On each side of a tracked cargo chassis, an M16 screw pushes the front idler against its rubber track. This part closes the rear end of the square tube that guides the idler's slide, and carries the screw's nut on the tube's axis. The tube is 40 by 40 mm with 2 mm walls and 3 mm outer corner radii; the nut is a bought M16 weld nut, 24 mm across flats, with a centring collar 18.7 mm in diameter and 1.8 mm high. Track pull thrusts the screw rearward along the axis with up to 4 kN, in mud and rain, and 600 are needed a year.

The thrust has to travel from the nut to the tube's walls, so this is a small plate in bending. The arm from the nut's flats to the inside of the wall is 6 mm. Spread over the nut's 83 mm rim, 4 kN gives 4,000 / 83 × 6 / (5² / 6) = 69 MPa in 5 mm plate, which suits mild steel S235 and leaves enough thickness for welds on both sides.

The outline copies the tube, 40 by 40 mm with 3 mm corners, so one even weld runs round the joint and nothing sticks out. A 19 mm hole takes the nut's collar with 0.3 mm of play and centres the thread without a jig; the collar's 1.8 mm stays within the plate.

Laser cutting makes outline and hole in one pass, with no tool to pay for. Tumbling takes off the sharp edges before welding and painting.

The model, in CadQuery:

```python
"""Sleeve end."""

import cadquery as cq

PLATE = 5
SLEEVE = (40, 40, 2)
TENSION_THREAD = 16
WELD_NUT_HOLE = {8: 10.5, 16: 19}


def tube_radius(size):
    return size[2] + 1


length = SLEEVE[0]
width = SLEEVE[1]
thickness = PLATE
hole = WELD_NUT_HOLE[TENSION_THREAD]
corner = tube_radius(SLEEVE)

result = (
    cq.Workplane("XY")
    .box(length, width, thickness, centered=(True, True, False))
    .edges("|Z")
    .fillet(corner)
    .faces(">Z")
    .workplane()
    .hole(hole)
)
```
